A hardened 2 mm pin carries two gears in a servo, and each end needs a bush in the aluminium housing. Both seats are milled holes, 4.00 across and 2.3 deep. The pin has to lift out by hand for repairs, yet rattle as little as possible.

Gears turn 0.05 to 0.1 mm from the bush's end face, which must stand 0.2 proud of the housing so that they never rub on aluminium. At stall the worse end pushes sideways with 830 N, over only 1.3 mm of the pin's length. There is grease all round. We need 6,000 a year, and we can't grind a bore this small.

The pin presses on its seat with 830 / (2 x 1.3) = 319 MPa, above the yield of a common aluminium housing alloy. A steel ring spreads that to 830 / (4 x 2.3) = 90 MPa. I use tempered 42CrMo4, which is strong enough without a later hardening that would move a bore we can't grind.

It is turned from bar and the bore is reamed. The outside is 4.04, for 0.04 interference in a milled hole. Pressing closes the bore by about 0.01, so it is made at 2.02 and the pin still slides. The length of 2.5 gives the 0.2 that stands proud.

Both ends have the same 0.1 chamfer, so either may go in first and one part serves both seats.

The model, in OpenSCAD:

```openscad
// Centre bush.

$fn = 96;

SNUG = 0.02;
CENTRE_PIN_D = 2;
BUSH_D = 4;
BUSH_L = 2.5;
BUSH_EDGE = 0.1;
BUSH_FIT = 0.04;  // interference in a milled seat; it closes the bore by 0.01
bore = CENTRE_PIN_D + SNUG;
d = BUSH_D + BUSH_FIT;
length = BUSH_L;

module bush() {
    rotate_extrude()
        polygon([
            [bore / 2 + BUSH_EDGE, 0],
            [d / 2 - BUSH_EDGE, 0],
            [d / 2, BUSH_EDGE],
            [d / 2, length - BUSH_EDGE],
            [d / 2 - BUSH_EDGE, length],
            [bore / 2 + BUSH_EDGE, length],
            [bore / 2, length - BUSH_EDGE],
            [bore / 2, BUSH_EDGE]
        ]);
}

bush();
```
